Please design the keys of a hand-held electronic pipette, which is wiped with 70% ethanol. They sit between circuit board and console. Positions in mm are (along, across) from the enter switch; heights are from the board's top.

Switches: (0, 0); (8.8, ±11.8), (16.6, ±11.8), (24.4, ±11.8); and (16.6, 0), (24.4, 0), which share a rocker. Their buttons are 2.5 high and click after 0.15 at 1.6 N. A press should take 1 to 6 N.

Console: underside at 3.3, outside at 5.3. Its round-ended openings are 7 x 12.5 for enter, 5.5 x 8.5 for the six side keys and 15.5 x 8 for the rocker, centred at (20.5, 0).

A beeper, 5 x 5 x 2.5, sits at (8.8, 0) under a 1.5 sound hole, with the battery contacts' solder tabs, 0.6 high, at (7.2, ±5.5) and (10, ±5.5). Keep clear of 3.7 mm posts at (0.6, ±12.6) and (31.8, ±16), and of the display's leads from 34.7 on. Yearly need: 2,000.

Eight keys must work nine switches and leave ethanol few ways in. Separate keys would each leave an open gap round them, so I make one silicone pad, moulded in one piece with its keys. The only hole through it is 1.5 mm, for the beeper's sound. Ethanol that enters there can wet the beeper, so the beeper sits in a pocket of its own, 5.3 x 5.3 mm. A single pocket over beeper and tabs would be 15 mm long and run 0.6 mm into those of the nearest side keys, and ethanol could reach the battery's tabs and two switches. The walls round the beeper, 1.55 mm thick toward the tabs and 0.65 mm toward the rocker, are squeezed onto the board with the rest of the pad. The tabs have a separate recess on either side, from 4.2 to 7.5 mm off the middle. It opens into the side key's pocket, but is only 1 mm high, which clears the tabs by 0.4 mm and leaves firm silicone above it to carry the key's web.

The pad is 3.4 mm thick in a 3.3 mm space, so console and board squeeze it by 0.1 mm and hold it without fasteners. Its outline steps round the four posts.

Each key hangs on a web 0.6 mm thick and 0.9 mm wide. The web's top lies 0.1 mm below the console, so the squeeze does not reach it. A shallow recess over each switch leaves 0.25 mm above its button, so a clamped pad cannot hold a switch down. With the switch's own 0.15 mm, a press is 0.4 mm long. I estimate 2.5 N, to be tested.

The keys have 0.25 mm all round in their openings and stand 1.7 mm proud, with edges rounded to 0.7 mm.

The part in CadQuery (millimetres):

```python
"""Keypad. X (h) runs along and Y (z) across; the enter switch is at (15.4, 0) and the board's top at a height of 1."""

import cadquery as cq

WALL = 2
CONSOLE_Q = 6.3
KEY_H, KEY_PITCH, KEY_Z, KEY_TOP = 24.2, 7.8, 11.8, 8
ENTER_H, ROCKER_H = 15.4, KEY_H + 1.5 * KEY_PITCH
KEYS = [(KEY_H + k * KEY_PITCH, z, 5, 8) for k in range(3) for z in (-KEY_Z, KEY_Z)] + [(ENTER_H, 0, 6.5, 12), (ROCKER_H, 0, 15, 7.5)]  # h, z, sizes
BOARD_T, BEEPER = 1, (5, 5, 2.5)
KEY_SWITCH_H = 2.5
KEY_GAP = 0.25


def key(h, z, long, wide, q0, q1):
    return plate((long, wide, q1 - q0), min(long, wide) / 2 - 0.05).translate((h, z, q0))


def key_switches():
    """One under each key, and one under each end of the rocker."""
    return [(h, z) for h, z, _, _ in KEYS[:-1]] + [(ROCKER_H + side * KEY_PITCH / 2, 0) for side in (-1, 1)]


def plate(size, r):
    return cq.Workplane("XY").box(*size, centered=(True, True, False)).edges("|Z").fillet(r)


top, web = CONSOLE_Q - WALL, 0.7
pad = (
    cq.Workplane("XY", origin=(0, 0, BOARD_T))
    .polyline([
        (ENTER_H - 5.2, -7), (ENTER_H - 4.2, -8), (KEY_H - 4.4, -9), (KEY_H - 4.4, -16.5),
        (KEY_H, -18), (44.6, -18), (44.6, -13), (46, -12),
        (46, 12), (44.6, 13), (44.6, 18), (KEY_H, 18),
        (KEY_H - 4.4, 16.5), (KEY_H - 4.4, 9), (ENTER_H - 4.2, 8), (ENTER_H - 5.2, 7),
    ])
    .close()
    .extrude(top + 0.1 - BOARD_T)
)
for h, z, long, wide in KEYS:  # each key hangs on a thin web over its switch
    pocket = plate((long + 1.8, wide + 1.8, top - web - BOARD_T), 1.5)
    for q in (BOARD_T, top - 0.1):
        pad = pad.cut(pocket.translate((h, z, q)))
pad = pad.cut(plate((BEEPER[0] + 0.3, BEEPER[1] + 0.3, top - web - BOARD_T), 0.5).translate((KEY_H, 0, BOARD_T)))  # over the beeper, walled off from tabs and switches
for side in (-1, 1):  # over the contacts' tabs
    pad = pad.cut(plate((BEEPER[0] + 0.3, 3.3, 1), 1).translate((KEY_H, side * 5.85, BOARD_T)))
pad = pad.cut(cq.Workplane("XY").center(KEY_H, 0).circle(1.5 / 2).extrude(top + 1))
for k in KEYS:
    pad = pad.union(key(*k, top - web, KEY_TOP))
pad = pad.cut(
    cq.Workplane("XY", origin=(0, 0, BOARD_T))
    .pushPoints(key_switches())
    .circle(3.4 / 2)
    .extrude(KEY_SWITCH_H + KEY_GAP)
)
pad = pad.faces(">Z").edges().fillet(0.7)

result = pad
```
